Design the body of the left gripper, 10 a year. Datum: the wrist's shoulder and axis; depths run toward the fingertips.

- Wrist spigot: 30 mm across, 18 long, with M4 threads front and back at 7. A 22 mm bearing ends flush with its tip and must be shut in; a 12 mm clip turns just below it.
- On the axis an 8 mm lead screw ends at 68.
- It moves a crosshead, 23.9 wide and 25.9 thick, with its top at 56. The crosshead rises 7 to its end stop and must not turn. From 76 down it has arms reaching 34 each side.
- Two fingers, 25.8 thick, swing out 18.5° on 5 mm pins, 7.5 either side at 92. Their tails also reach 34.
- A 7 mm lid closes the front from 23 down. Its M3 threads: 30 either side at 62; 26 outward and 17.5 inward at 30.

Screw thrust reaches 680 N; the hand holds 2 kg at 200.

The palm is housing, guide and end stop in one, so I mill it from a 6061 block, 76 x 117 x 40 mm, open at the front under the lid.

The wrist spigot enters a 30 mm bore. Its floor shuts in the bearing, with a 16 mm relief for the turning clip. Two M4 screws pass the 5 mm walls into the spigot.

Below, a slot 24 mm wide and 26 mm deep under the lid guides the crosshead with 0.05 mm on each side and keeps it from turning. The slot ends at 49 mm, which stops the crosshead after 7 mm. Further down it widens to 70 mm for arms and finger tails, and opens at the bottom for the fingers.

Each finger pin carries about half the thrust, 340 N. Held in the 7 mm back wall and the lid, it presses with 340 / (2 × 5 × 7) = 5 MPa. Pockets in the back save weight but leave full thickness round the pins. The lid screws enter from the back, with sunk heads.

The part in CadQuery (millimetres):

```python
"""Left palm."""

import cadquery as cq

R6 = 3.2
R10 = 5.2
LEAD = 0.4                                              # lead-in chamfer
CLEARANCE = {2: 2.4, 2.5: 2.9, 3: 3.4, 4: 4.5, 5: 5.5, 6: 6.6}
COUNTERBORE = {2: 4.4, 2.5: 5.5, 3: 6.5, 4: 8, 5: 9.5, 6: 11}

NECK, PALM_HALF, PALM_Y, PALM_FLOOR = (30, 18), 38, 20, 13          # neck: the wrist's spigot
FINGER_PIVOT = (7.5, -92)
GUIDE_HALF, CROSSHEAD_TOP, STROKE = 12, -56, 7
LID_HOLES = [(-30, -62), (26, -30), (-17.5, -30), (30, -62)]


def extrude_y(points, y0, y1):
    """The points are a front view: (x, z)."""
    return cq.Workplane("XZ", origin=(0, y0, 0)).polyline(points).close().extrude(y0 - y1)


def round_corners(body, radius, *corners):
    """Round the edges along y at the corners (x, z)."""
    edges = [body.edges(cq.selectors.NearestToPointSelector((x, 0, z))).val() for x, z in corners]
    return body.newObject(edges).fillet(radius)


def pocket(x0, x1, z0, z1, y0, y1):
    """A cutter with round corners in the front view."""
    return (
        cq.Workplane("XY")
        .box(x1 - x0, y1 - y0, z1 - z0, centered=False)
        .translate((x0, y0, z0))
        .edges("|Y")
        .fillet(R10)
    )


def palm_front():
    body = extrude_y(
        [(-24, -117), (24, -117), (PALM_HALF, -102), (PALM_HALF, -72), (33, -18), (22.5, -18), (22.5, 0),
         (-22.5, 0), (-22.5, -54), (-PALM_HALF, -54), (-PALM_HALF, -102)],
        -PALM_Y, PALM_Y,
    )
    body = round_corners(body, R10, (22.5, -18), (-22.5, -54))
    body = round_corners(body, 3, (PALM_HALF, -102), (-PALM_HALF, -102))
    return round_corners(body, 2, (-24, -117), (24, -117), (33, -18), (-PALM_HALF, -54))


def guide():
    top = CROSSHEAD_TOP + STROKE
    half = [(GUIDE_HALF, top), (GUIDE_HALF, -68), (35, -68), (35, -101), (45, -101), (45, -125)]
    body = extrude_y(half + [(-x, z) for x, z in reversed(half)], -PALM_Y, PALM_FLOOR)
    return round_corners(body, R6, (GUIDE_HALF, top), (-GUIDE_HALF, top), (35, -68), (-35, -68))


piece = (
    palm_front()
    .cut(extrude_y([(-50, -120), (50, -120), (50, -22.5), (-50, -22.5)], -PALM_Y, -PALM_FLOOR))
    .cut(guide())
    .cut(pocket(-13, 21, -45, -25, -PALM_Y, PALM_Y - 3))
    .cut(pocket(-24, 24, -85, -48, PALM_FLOOR + 2.5, PALM_Y))
    .cut(pocket(15, 30, -57, -35, -PALM_Y, PALM_FLOOR))
    .cut(pocket(-22, 22, -113, -99, PALM_FLOOR + 2.5, PALM_Y))
)

side_pocket = (
    cq.Workplane("XY")
    .box(PALM_HALF - 33, 16, 36, centered=False)
    .translate((33, -7, -64))
    .edges("|X")
    .fillet(R6)
)
piece = piece.cut(side_pocket)

r, floor = NECK[0] / 2, -NECK[1] - 0.1                  # its floor shuts in the wrist bearing
neck_bore = (
    cq.Workplane("XZ")
    .polyline([
        (0, 0), (r + LEAD, 0), (r, -LEAD), (r, floor),
        (8, floor), (8, -NECK[1] - 1.5),
        (5.5, -NECK[1] - 1.5), (5.5, CROSSHEAD_TOP), (0, CROSSHEAD_TOP),
    ])
    .close()
    .revolve(360, (0, 0), (0, 1))
)
piece = piece.cut(neck_bore)

finger_pivots = (
    cq.Workplane("XZ")
    .pushPoints([(s * FINGER_PIVOT[0], FINGER_PIVOT[1]) for s in (1, -1)])
    .circle(2.5)
    .extrude(-PALM_Y)
)
piece = piece.cut(finger_pivots)

wrist_screws = (
    cq.Workplane("XZ", origin=(0, 0, -7))
    .circle(CLEARANCE[4] / 2)
    .extrude(PALM_Y + 0.5, both=True)
)
piece = piece.cut(wrist_screws)

piece = (
    piece.copyWorkplane(cq.Workplane("ZX", origin=(0, PALM_Y, 0)))
    .pushPoints([(z, x) for x, z in LID_HOLES])
    .cboreHole(CLEARANCE[3], COUNTERBORE[3], 8)
)

result = piece
```
